The body of an optical shaft encoder holds lamp, code disc and circuit board in line. Heights run from the plane of its two feet, which take M3 screws, at 135° and 315° on a 56 circle, through a flat spring. Two more M3 screws hold the spring to the motor, at 45° and 225° on the same circle; their heads, 5.5 across, rise to 3 and are reached from the board's side, so the body must leave them free. Two bearings 19 across fill -0.75 to 10.25, on a picked 0.3 mm shim of 16.5 bore. The glass disc, 40 across, turns from 12.25 to 13.25, and its gap to the board's optics must hold within 0.05. The board lies at 15, on M3 screws at 30°, 150° and 270° and 2.5 mm dowels at 65° and -65° on a 51 circle. A lamp 4.7 across, with a 5.6 flange, is fitted from below at 0°, 16 from the axis, and shines through the disc. Everything must fit a room 66 across at 105 °C, and a 30 mm hole where it passes the spring. 20,000 a year.

A few faces matter most to the optics: the bearing seat, the board's posts and the dowel holes. They are machined in one set-up, so they keep their places to each other. The body itself is die cast in A380, which suits 20,000 a year.

A 3 mm base carries a bearing boss with walls of about 2.5 mm and a nose 24 mm across. The seat is bored to 19.02, which leaves a film for the glue that fixes the outer rings under preload. A lip with a 17 mm bore stops the shim, and the shim corrects what the tolerances add up to in the disc's gap.

Three posts and two dowel bosses rise to 15 mm. A shroud of 44 mm bore surrounds the disc and ends 0.5 mm under the board. The lamp's hole is 4.8 mm, with a milled seat for its flange, so the lamp stands square to the disc. The feet are tapped M3. A web 7 mm wide and as thick as the base joins each foot to the shroud. Without it a foot would hang on the base by a neck 2.5 to 4.1 mm wide and 3 mm high, which a screw tightened to 1 N·m bends to about 210 MPa, while A380 yields at about 160 MPa; the web brings the stress down to about 43 MPa.

The part in CadQuery (millimetres):

```python
"""Encoder housing."""

import math
import cadquery as cq

STOCK = 0.5  # on cast faces that are machined
BREAK = 0.3
PITCH = {3: 0.5, 4: 0.7, 5: 0.8}
POINT_ANGLE = 140  # of the drills
RUN_OUT = 2.5  # pitches of drilled hole under a thread
DIAGONAL = 45
FRAME_DEPTH = 21
FRAME_L = 49
REAR_DEPTH = FRAME_DEPTH + FRAME_L
REAR_L = 38.5  # length of the motor's rear bracket, which carries the encoder
DOWEL_D = 2.5
DOWEL_SUNK = 4
DOWEL_TIGHT = 0.02
POST_THREAD = 6
ENCODER_DEPTH = REAR_DEPTH + REAR_L
STAND_CIRCLE, STAND_D, STAND_H = 56, 7, 4  # the flat spring (leaf) joins this body's two feet to two stands on the motor; feet and stands are equally wide
LEAF_T = 0.4
BASE_FROM, BASE_T, NOSE_D, NOSE_L, NOSE_BORE, GATE_PAD_W = 5.1, 3, 24, 3, 17, 16  # heights from the feet
SHROUD_ID, SHROUD_OD = 44, 49
POST_CIRCLE, POST_ANGLE, POST_D, POST_H = 51, 30, 7, 15
BOARD_DOWEL_ANGLES = (65, -65)
BOARD_DOWEL_BOSS_D = 5.5
SPINDLE_OD = 19
SPINDLE_W = 5
SPINDLE_GLUE = 0.02
SPINDLE_WAVE_H = 1
OPTICAL_GAP = 0.25
SHIM_T = 0.3
TRACK_R = 16
LAMP_TAB = 1
LAMP_HOLE, LAMP_BOSS_D, LAMP_SLOT, LAMP_SUNK = 4.8, 8.5, 6, 0.5
DISC_T = 1
HUB_FLANGE_T = 1.5
HUB_SHOULDER = 0.5
ARRAY_T = 1
MASK_T = 0.5
LEAF_DEPTH = ENCODER_DEPTH + STAND_H
FEET_DEPTH = LEAF_DEPTH + LEAF_T
BOARD_DEPTH = FEET_DEPTH + POST_H
DISC_DEPTH = BOARD_DEPTH - ARRAY_T - MASK_T - OPTICAL_GAP - DISC_T
SPINDLE_TO = DISC_DEPTH - HUB_FLANGE_T - HUB_SHOULDER
SPINDLE_FROM = SPINDLE_TO - 2 * SPINDLE_W - SPINDLE_WAVE_H


def tan(degrees):
    return math.tan(math.radians(degrees))


def polar(radius, angle):
    return radius * math.cos(math.radians(angle)), radius * math.sin(math.radians(angle))


def bolt_circle(diameter, count, start):
    return [polar(diameter / 2, start + k * 360 / count) for k in range(count)]


def revolved(points):
    """A half section revolved about z, from corners (r, z) or (r, z, fillet)."""
    half = cq.Sketch().polygon([p[:2] for p in points + points[:1]])
    for r, z, radius in (p for p in points if len(p) == 3):
        half = half.vertices(cq.selectors.NearestToPointSelector((r, z, 0))).fillet(radius).reset()
    return cq.Workplane("XZ").placeSketch(half).revolve(360, (0, 0, 0), (0, 1, 0))


def blind_hole(diameter, depth, drill, drilled):
    """A tapped or reamed hole down from z = 0, with the drilled hole under it."""
    r, core = diameter / 2, drill / 2
    return revolved([(0, 0), (r, 0), (r, -depth), (core, -depth), (core, -drilled), (0, -drilled - core / tan(POINT_ANGLE / 2))])


def tapped_hole(size, depth):
    return blind_hole(size, depth, size - PITCH[size], depth + RUN_OUT * PITCH[size])


def core_pin(diameter, depth, draft=2):
    """A cored hole down from z = 0."""
    return cq.Workplane(obj=cq.Solid.makeCone(diameter / 2 - depth * tan(draft), diameter / 2, depth, cq.Vector(0, 0, -depth)))


FEET_HOLES = bolt_circle(STAND_CIRCLE, 2, DIAGONAL + 90)  # the feet, seen from the board's side; the motor's stands have the same angles seen from the other side, so they lie crosswise to the feet
BOARD_DOWELS = [polar(POST_CIRCLE / 2, a) for a in BOARD_DOWEL_ANGLES]
POST_HOLES = bolt_circle(POST_CIRCLE, 3, POST_ANGLE)
SPINDLE_SEAT_D = SPINDLE_OD + SPINDLE_GLUE
SPINDLE_FLOOR, SPINDLE_MOUTH = SPINDLE_FROM - SHIM_T - FEET_DEPTH, SPINDLE_TO - BREAK - FEET_DEPTH
GATE_PAD = POST_CIRCLE / 2 + 1.5  # from the axis


def encoder_housing_casting():
    """A base on two feet, with a bearing boss, a shroud round the disc, posts for the board and a boss for the lamp. Origin: at the feet. Parted at the base's underside."""
    nose, back, shroud = NOSE_D / 2, BASE_FROM + BASE_T, POST_H - STOCK
    casting = revolved([
        (0, -NOSE_L), (nose, -NOSE_L), (nose + 0.3, BASE_FROM, 0.5), (SHROUD_OD / 2 + 0.4, BASE_FROM), (SHROUD_OD / 2, shroud), (SHROUD_ID / 2, shroud),
        (SHROUD_ID / 2 - 0.3, back, 0.8), (nose + 0.1, back, 0.5), (nose, SPINDLE_MOUTH), (0, SPINDLE_MOUTH),
    ])
    gate_pad = (
        cq.Workplane("XY", origin=(0, (GATE_PAD + SHROUD_ID / 2) / 2, BASE_FROM))
        .placeSketch(cq.Sketch().rect(GATE_PAD_W, GATE_PAD - SHROUD_ID / 2).vertices().fillet(1))
        .extrude(BASE_T, taper=2)
    )
    webs = (  # a web from each foot to the shroud, against the torque of its screw
        cq.Workplane("XY", origin=(0, 0, BASE_FROM))
        .polarArray((STAND_CIRCLE + SHROUD_ID) / 4, DIAGONAL + 90, 360, 2)
        .rect((STAND_CIRCLE - SHROUD_ID) / 2, STAND_D)
        .extrude(BASE_T, taper=2)
    )
    casting = casting.union(gate_pad).union(webs)
    for places, diameter, top in (
        (POST_HOLES, POST_D, POST_H + STOCK), (BOARD_DOWELS, BOARD_DOWEL_BOSS_D, POST_H + STOCK), (FEET_HOLES, STAND_D, back), ([(TRACK_R, 0)], LAMP_BOSS_D, SPINDLE_MOUTH),
    ):
        for x, y in places:
            casting = casting.union(cq.Workplane(obj=cq.Solid.makeCone(diameter / 2 + 0.3, diameter / 2, top - BASE_FROM, cq.Vector(x, y, BASE_FROM))))
    for x, y in FEET_HOLES:
        casting = casting.union(cq.Workplane(obj=cq.Solid.makeCone(STAND_D / 2, STAND_D / 2 + 0.3, BASE_FROM + STOCK, cq.Vector(x, y, -STOCK))))
    seat, lip, floor = SPINDLE_OD / 2 - STOCK, NOSE_BORE / 2 - STOCK, SPINDLE_FLOOR + STOCK
    casting = casting.cut(revolved([(0, SPINDLE_MOUTH), (seat, SPINDLE_MOUTH), (seat - 0.4, floor), (lip, floor), (lip - 0.2, -NOSE_L), (0, -NOSE_L)]))
    return casting.cut(core_pin(LAMP_HOLE - 0.8, SPINDLE_MOUTH - BASE_FROM).translate((TRACK_R, 0, SPINDLE_MOUTH)))


seat = SPINDLE_SEAT_D / 2
below = cq.Workplane("XY", origin=(0, 0, -NOSE_L))
housing = (
    encoder_housing_casting()
    .cut(cq.Workplane("XY", origin=(0, 0, POST_H)).box(2 * SHROUD_OD, 2 * SHROUD_OD, 2 * STOCK, centered=(True, True, False)))
    .cut(below.pushPoints(FEET_HOLES).circle(STAND_D).extrude(NOSE_L))
    .cut(below.pushPoints(FEET_HOLES).circle(3 / 2).extrude(NOSE_L + POST_H))
    .cut(revolved([
        (0, SPINDLE_MOUTH), (seat + BREAK, SPINDLE_MOUTH), (seat, SPINDLE_MOUTH - BREAK), (seat, SPINDLE_FLOOR), (NOSE_BORE / 2, SPINDLE_FLOOR), (NOSE_BORE / 2, -NOSE_L), (0, -NOSE_L),
    ]))
    .cut(  # the seat of the lamp's flange and tab
        cq.Workplane("XY", origin=(TRACK_R + LAMP_TAB, 0, BASE_FROM))
        .slot2D(2 * LAMP_TAB + LAMP_SLOT, LAMP_SLOT)
        .extrude(LAMP_SUNK, both=True)
    )
    .cut(below.pushPoints([(TRACK_R, 0)]).circle(LAMP_HOLE / 2).extrude(NOSE_L + POST_H))
)
for x, y in POST_HOLES:
    housing = housing.cut(tapped_hole(3, POST_THREAD).translate((x, y, POST_H)))
for x, y in BOARD_DOWELS:
    housing = housing.cut(blind_hole(DOWEL_D - DOWEL_TIGHT, DOWEL_SUNK, DOWEL_D - 0.2, DOWEL_SUNK + 1).translate((x, y, POST_H)))

result = housing
```
